A robot's hand swings in a fork, ±145° at 165°/s. On one side it turns on this hollow stub, through which a shaft at 3,800 rpm drives the tool axis. Distances run outward from the hand's machined face.

- Hand: Ø44 bore, 22 deep; six M5 threads, 11.5 deep, on Ø57.
- Fork bearing, 70 × 90 × 10, at 15 to 25 mm, loose in the fork. Its inner ring belongs to this part.
- Fork seal, 68 × 90 × 8, at 4 to 12 mm, lip near 6. It is already in the fork when the part goes in.
- Shaft bearings inside: 17 × 35 × 10 at −17 to −7 and 17 × 40 × 12 at 16 to 28. Their outer rings slide; a 2 mm wave washer pushes the outer one outward. A gear on the shaft's inner end thrusts the shaft the same way, so the inner bearing needs a stop on its outer side.
- Shaft seal, 22 × 32 × 7, between them.
- A Ø62 pulley turns at 30 mm.
- Load: up to 1.8 kN across the axis.
- 400 a year.

Six round seats must share one axis, so this is a turned part, in C45. Spigot, outside and inner bearing seat are cut from the spigot's end; the part is then trued on them to bore the seats of the seal and the outer bearing.

A spigot of Ø43.96, 19 long, centres it in the hand and carries the cross load; the six M5 screws only clamp. Outside, a 15° cone from Ø65 to Ø68 leads the seal's lip on. The track needs no hardening at π × 0.068 × 0.46 = 0.1 m/s. The fork bearing sits on Ø70.02, slightly tight, against a Ø75 collar.

Inside, the bearing seats are Ø35.02 and Ø40.02, so both outer rings can slide. Between them the bore narrows to Ø29, which stops the inner bearing at −7 mm and is a shoulder for the seal in its Ø32 seat. The step up to Ø40.02 carries the wave washer.

The part ends at 28 mm, 2 short of the pulley. The screw heads are therefore sunk 8 mm into the end face.

CAD program (FreeCAD, mm):

```python
"""Trunnion. z = 0 is the spigot's end, and z runs outward; the hand's machined face is at z = 19."""

import math
import FreeCAD as App
import Part
from FreeCAD import Vector

CLEARANCE = {3: 3.4, 4: 4.5, 5: 5.5, 6: 6.6, 8: 9, 10: 11, 12: 13.5, 16: 18}
COUNTERBORE = {5: 9.5, 6: 11, 8: 14, 10: 17, 12: 20}
LEAD_IN = 0.6  # chamfer at every seat, spigot and shaft end
PLAY = 0.04  # off every spigot that is pushed home by hand
BEARING_FIT = 0.02
LIP_LEAD = 15  # degrees: the cone that leads a seal's lip onto its track


def sliding(ring):
    """The bore in which a bearing's outer ring floats."""
    return ring + BEARING_FIT


def polar(radius, angle):
    return radius * math.cos(math.radians(angle)), radius * math.sin(math.radians(angle))


def ring(count, circle, phase=0.0):
    return [polar(circle / 2, phase + 360 * k / count) for k in range(count)]


def lip_cone(start, end, z):
    """The step of a turned piece that leads from one diameter at z to another."""
    return (start, end), z + round(abs(end - start) / 2 / math.tan(math.radians(LIP_LEAD)), 1)


FORK_BEARING = (70, 90, 10)
FORK_SEAL = (68, 90, 8)
J6_BEARING, SHAFT_BEARING = (17, 40, 12), (17, 35, 10)  # 6203, at the shaft's pulley; 6003, at its gear
TRUNNION_BOLTS = (6, 57, 5, 30)  # count, circle, size, phase
SHAFT_SEAL = (22, 32, 7)  # between the cross shaft's bearings
WAVE_WASHER = (33, 39, 0.5, 2, 3.5)  # pushes the outer bearing outward with 90 N, and so seats the inner one, as the gear's thrust does: bore, outside, thickness, fitted and free height
SHAFT_BEARING_Z = (2, 35)  # where each begins in the trunnion

# outside and inside as (diameter, z where it ends), from z = 0 up. A cone has two diameters.
OUTSIDE = ((44 - PLAY, 19), lip_cone(FORK_SEAL[0] - 3, FORK_SEAL[0], 19), (FORK_SEAL[0], 34), (FORK_BEARING[0] + BEARING_FIT, 44), (75, 47))
INSIDE = ((sliding(SHAFT_BEARING[1]), SHAFT_BEARING_Z[0] + SHAFT_BEARING[2]), (29, 19), (SHAFT_SEAL[1], SHAFT_BEARING_Z[1] - WAVE_WASHER[3]), (sliding(J6_BEARING[1]), 47))
LENGTH = OUTSIDE[-1][1]


def contour(steps, side, edge=LEAD_IN):
    """The (r, z) points along the outside (side 1) or inside (-1) of a turned piece, with its outer edges chamfered."""
    points, start = [], 0
    radii = [[d / 2 for d in (diameter if isinstance(diameter, tuple) else (diameter, diameter))] for diameter, _ in steps]
    for k, ((first, last), (_, end)) in enumerate(zip(radii, steps)):
        for r, z, way, neighbour in ((first, start, 1, radii[k - 1][1] if k else None),
                                     (last, end, -1, radii[k + 1][0] if k + 1 < len(steps) else None)):
            size = edge if neighbour is None else min(edge, side * (r - neighbour) / 2) * (first == last)
            points += [(r - side * size, z), (r, z + way * size)][::way] if size > 0 else [(r, z)]
        start = end
    return list(dict.fromkeys(points))


def revolved(points):
    """A solid about z, from (r, z) points."""
    corners = [Vector(r, 0, z) for r, z in points]
    section = Part.Face(Part.makePolygon(corners + corners[:1]))
    return section.revolve(Vector(0, 0, 0), Vector(0, 0, 1), 360)


part = revolved(contour(OUTSIDE, 1) + contour(INSIDE, -1)[::-1])

count, circle, size, phase = TRUNNION_BOLTS
depth, sink = LENGTH - 19, 8
for x, y in ring(count, circle, phase):
    hole = Part.makeCylinder(CLEARANCE[size] / 2, depth + 1, Vector(x, y, LENGTH - depth - 1))
    counterbore = Part.makeCylinder(COUNTERBORE[size] / 2, sink + 1, Vector(x, y, LENGTH - sink))
    part = part.cut(hole).cut(counterbore)

result = part
Part.show(result)
```
